The open cabin of our unmanned craft needs a stiff rim that locates the removable canopy and gives its catches something to grip.

Lengths run aft from the front rotor axis. The cabin's 1 mm skin ends level at a parting plane. There the cabin's outside half-width is 102 mm at -945, 182 at -850, 250 at -700, 305 at -420 and 315 at -120, with the nose at -982. A bulkhead's front face stands at -122. From about -696 to that bulkhead, a door opening on each side cuts the skin away right up to the plane. A 0.8 mm polycarbonate pane fills it, 1.1 mm inside the cabin's outside line, and ends 5 mm below the plane.

The canopy's own rim rests on the parting plane. Four 6 mm pegs locate it, at -800 and -220, each 12 mm inside the skin's inner face. Two spring catches at -480 hook under the inner edge, 4.3 mm below the plane. Air lifts the canopy with about 100 N.

A battery tray 238 mm wide must lift out between -812 and -432. Six a year, used dry.

The hooks pass 4.3 mm below the parting plane, so a 4 mm plate with its top on that plane leaves them 0.3 mm of play. Birch plywood, laser-cut and painted, gives that thickness and glues well to the skin and bulkhead. The curved outline costs nothing extra to cut.

The part is a U that follows the cabin from the nose to the bulkhead. Its outer edge sits 0.25 mm inside the skin, for glue, and keeps to the same line above the doors, where there is no skin to glue to. Its inner edge lies 25 mm in from the skin's outer face, so the pegs stand near the middle of the band, and the tray has ample room between the two sides.

Each catch pulls with about 50 N at the inner edge. Above the doors the rim is a free beam, 574 mm long, with the catch 216 mm from its front end. Even with both ends built in, a 4 mm plate alone sees 66 MPa, about all that birch plywood bears along its grain, and at 10 GPa it bends up by about 30 mm. That does not hold the canopy down.

So each side has three more 4 mm layers glued beneath it, their grain running aft, from -745 to the bulkhead and from 3 to 19 mm in from the cabin's outside line. They are glued to the skin, pane and bulkhead too, with thickened epoxy to fill the 2 mm beside the skin and the 1 mm beside the pane. That makes a beam 16 mm wide and 16 mm deep: even on hinged ends it sees 10 MPa and bends 3 mm, before the pane helps. The inner 6 mm stays 4 mm thick for the hooks. The layers add about 165 g in all.

The peg holes are 6.1 mm: the pegs are glued here, and the loose fit belongs in the canopy. The holes go through the top plate only, so the rear pegs stand on the layers.

CAD program (build123d, mm):

```python
"""Sill. y runs aft from the front rotor axis; the top plate's underside lies on z = 0, so the parting plane is at z = 4."""

import functools
import math
from bisect import bisect
from build123d import *

BOND = 0.1
POD = [(-982, 0, 505, 505, 505), (-945, 102, 388, 562, 505), (-850, 182, 314, 632, 505), (-700, 250, 268, 698, 505),
       (-420, 305, 240, 776, 505), (-120, 315, 234, 814, 505), (258, 285, 238, 800, 505), (880, 203, 276, 675, 490),
       (1400, 135, 334, 584, 470), (1780, 100, 370, 554, 464), (2040, 66, 402, 524, 464), (2110, 54, 414, 512, 464)]
NOSE_Y = POD[0][0]
CABIN_Y = -120
SHELL = 1
RIB_T = 4
PLY = 4
SILL_W = 24
PEG_YS = (-800, -220)
BEAM_Y, BEAM_EDGES, LAYERS_T = -745, (3, 19), 3 * PLY  # layers under the plate: front end, edges in from the cabin's outside line, thickness
Z = Vector(0, 0, 1)


def polar(r, angle):
    return r * math.cos(math.radians(angle)), r * math.sin(math.radians(angle))


def spaced(a, b, count):
    return [a + (b - a) * k / (count - 1) for k in range(count)]


def faired(rows, t):
    """The other columns at t, on smooth curves through the rows that never overshoot them."""
    k = min(max(bisect([r[0] for r in rows], t) - 1, 0), len(rows) - 2)
    steps = [b[0] - a[0] for a, b in zip(rows, rows[1:])]
    h, f, values = steps[k], (t - rows[k][0]) / steps[k], []
    for i in range(1, len(rows[0])):
        rates = [(b[i] - a[i]) / d for a, b, d in zip(rows, rows[1:], steps)]
        inner = [3 * (c + d) / ((c + 2 * d) / p + (2 * c + d) / q) if p * q > 0 else 0 for p, q, c, d in zip(rates, rates[1:], steps, steps[1:])]
        p, q = [rates[0], *inner, rates[-1]][k:k + 2]
        values.append((1 + 2 * f) * (1 - f) ** 2 * rows[k][i] + f * (1 - f) ** 2 * h * p + f * f * (3 - 2 * f) * rows[k + 1][i] + f * f * (f - 1) * h * q)
    return values


def inside(sizes, t, wall):
    """What is left of sizes(t) behind a wall that is measured square to the surface."""
    reached = [[v - across for v in sizes(t + along)] for across, along in (polar(wall, a) for a in range(-90, 91, 5 if wall else 180))]
    return [min(column) for column in zip(*reached)]


def arch(points):
    """A face under a smooth curve, closed by a straight line."""
    return Face(Wire([Edge.make_spline([Vector(p) for p in points], parameters=list(range(len(points)))), Edge.make_line(points[-1], points[0])]))


POD_BY_ROOT = [(math.sqrt(y - NOSE_Y), half, -belly, crown, mid) for y, half, belly, crown, mid in POD]


def pod_lines(y):
    return faired(POD_BY_ROOT, math.sqrt(max(y - NOSE_Y, 0)))


@functools.cache
def pod_row(y, wall=0):
    half, depth, crown, _ = inside(pod_lines, y, wall)
    return half, -depth, crown, pod_lines(y)[3]


def plate(sketch, thick):
    with BuildPart() as cut:
        extrude(sketch, thick, dir=Z)
    return cut.part


def holes(d, places):
    with Locations(*places):
        Circle(d / 2, mode=Mode.SUBTRACT)


def on_sill(y):
    return [(side * pod_row(y, SHELL + SILL_W / 2)[0], y) for side in (1, -1)]


def band(outer, inner):
    """Between two lines that far inside the cabin's outside, round the nose to the bulkhead."""
    for wall, past, mode in ((outer, 0, Mode.ADD), (inner, 1, Mode.SUBTRACT)):
        stations = [NOSE_Y + wall + s * s for s in spaced(0, math.sqrt(CABIN_Y - PLY / 2 - BOND + past - NOSE_Y - wall), 25)[1:]]
        right = [(pod_row(y, wall)[0], y) for y in stations]
        add(arch([(-x, y) for x, y in right[::-1]] + [(0, NOSE_Y + wall)] + right), mode=mode)


inset = SHELL + 0.25
peg_play = BOND

with BuildSketch() as sill:
    band(inset, SHELL + SILL_W)
    holes(6 + peg_play, [p for y in PEG_YS for p in on_sill(y)])

with BuildSketch() as layers:  # make a beam of the rim above each door, clear of the pane and the hooks
    band(*BEAM_EDGES)
    with Locations((0, BEAM_Y)):
        Rectangle(800, 400, align=(Align.CENTER, Align.MAX), mode=Mode.SUBTRACT)

with BuildPart() as rim:
    add(plate(sill.sketch, RIB_T))
    extrude(layers.sketch, LAYERS_T, dir=-Z)

result = rim.part
```
